The claw of an underwater arm rolls endlessly about the hand's axis and needs oil to work its jaw. This part turns the claw and houses the jaw's piston.

Distances in mm along the axis from the wrist pin.
- Motor shaft: 16 mm, flats 10 across from 207, ends at 225; up to 57 N m.
- Fixed block round the shaft: bore 32 up to 240, then 62 up to 250.
- Two plain bushes, 50 mm bore, 7 long: flange faces at 248.5 and 373.
- Fixed sleeve between them, bore 50.2, with oil ports at 306 and 351.
- Palm: bolts on at 385 with four M6 at ±8 and ±31.
- Piston: 32 mm bore, 16 long, 20 stroke, with a 42 mm tail. Its gland screws in, M36 × 1.5, 30 mm deep from 377, with a 40 mm head.
- Oil: up to 11.2 MPa. Outside: seawater.
- Side load: 250 N at 561.
- 2 a year.

Hoses would wind up on an endless roll, so oil must cross a turning joint. I make shaft and cylinder one piece of 316, turned and bored from bar. Two grooves lie under the sleeve's ports, and a 3 mm drilling leads from each into the bore, one on either side of the piston. Three seals at 294, 328 and 359 mm part the two oils from each other and from the outside.

The bore ends at 269 mm, which adds up from gland, stroke, piston and tail: 377 − 30 − 20 − 16 − 42. The thinnest wall, under the front seal, is 4.75 mm; 11.2 × 16.5 / 4.75 gives 39 MPa.

A 10.1 mm slot, milled across the rear end, slips over the motor's flats. An 84 mm flange carries the palm and bears on the front bush; a circlip behind the rear one keeps the spindle in. The 250 N load puts about 670 N on the front bush, under 2 MPa.

The part in CadQuery (millimetres):

```python
"""Spindle. Turns the claw; its bore is the jaw's cylinder, fed through two rings between three seals."""

import cadquery as cq

SIDES = (-1, 1)  # signs of the palm screws' places
RAM_BORE = 32
GLAND_D = 36
GLAND_PITCH = 1.5
RAM_MOUTH_R = 16.5
RING_SEAL = (3.75, 3.2)
PISTON_L = 16
BLOCK_FROM, BLOCK_TO, WRIST_R = 195, 250, 42
SLEEVE_TO = 372
SPINDLE_R = 25
SPINDLE_FACE = 385
OIL_RINGS = (306, 351)
SEAL_RINGS = (294, 328, 359)
JAW_MOUTH = 377
JAW_STROKE = 20
JAW_STUB = 42
PALM_SCREW = (8, 31)


def groove(radius, z, cord):
    """Corners of a groove at z in a shaft, going up, 0.8 cord deep and 1.3 cord wide. Here it carries oil and holds no O-ring."""
    return seal_groove(radius, radius - 0.8 * cord, z, 1.3 * cord)


def seal_groove(surface, floor, z, width):
    """Corners of a groove at z in a shaft, going up."""
    half = width / 2
    return [(surface, z - half), (floor, z - half), (floor, z + half), (surface, z + half)]


PALM_SCREWS = [(a * PALM_SCREW[0], b * PALM_SCREW[1]) for a in SIDES for b in SIDES]


def ram_mouth(z):
    """The mouth of a cylinder's bore, going in: thread, relief, the gland's seat, and past the port a lead-in for the piston's seal."""
    r = GLAND_D / 2
    return [(r, z), (r, z - 12), (r + 0.3, z - 12), (r + 0.3, z - 15), (r - GLAND_PITCH / 2, z - 15), (RAM_MOUTH_R, z - 16.5), (RAM_MOUTH_R, z - 30.5), (RAM_BORE / 2, z - 32.5)]


CLIP_Z = BLOCK_TO - 3.7
JAW_FLOOR = JAW_MOUTH - 30 - JAW_STROKE - PISTON_L - JAW_STUB
DRIVE_FLATS = 10
DRIVE_SLOT, DRIVE_DEEP = DRIVE_FLATS + 0.1, 17

r = SPINDLE_R - 0.02
foot = BLOCK_FROM + 14
shoulder = BLOCK_TO - 8.5
flange = SLEEVE_TO + 1.1
rings = [seal_groove(r, SPINDLE_R - RING_SEAL[0], z, RING_SEAL[1]) if z in SEAL_RINGS else groove(r, z, 3.5) for z in sorted(SEAL_RINGS + OIL_RINGS)]
clip = [(r, CLIP_Z - 0.1), (23.5, CLIP_Z - 0.1), (23.5, CLIP_Z + 2.05), (r, CLIP_Z + 2.05)]  # groove for DIN 471 50 x 2

# Half the section, as (radius, z)
section = [
    (0, foot), (14.5, foot), (15, foot + 0.5),
    (15, shoulder), (r - 1, shoulder), (r, shoulder + 1),
    *clip,
    *(corner for ring in rings for corner in ring),
    (r, flange), (WRIST_R - 0.5, flange), (WRIST_R, flange + 0.5),
    (WRIST_R, SPINDLE_FACE - 0.5), (WRIST_R - 0.5, SPINDLE_FACE),
    (21, SPINDLE_FACE), (21, JAW_MOUTH),
    *ram_mouth(JAW_MOUTH),
    (RAM_BORE / 2, JAW_FLOOR), (0, JAW_FLOOR),
]
body = cq.Workplane("XZ").polyline(section).close().revolve(360, (0, 0, 0), (0, 1, 0))

drive_slot = (
    cq.Workplane("XY", origin=(0, 0, foot))
    .box(DRIVE_SLOT, 40, DRIVE_DEEP, centered=(True, True, False))
)
oil_holes = (
    cq.Workplane("YZ")
    .pushPoints([(0, z) for z in OIL_RINGS])
    .circle(3 / 2)
    .extrude(SPINDLE_R)
)
palm_holes = (
    cq.Workplane("XY", origin=(0, 0, SPINDLE_FACE))
    .pushPoints(PALM_SCREWS)
    .circle(6 / 2)
    .extrude(-(SPINDLE_FACE - flange))
)

result = body.cut(drive_slot).cut(oil_holes).cut(palm_holes)
```
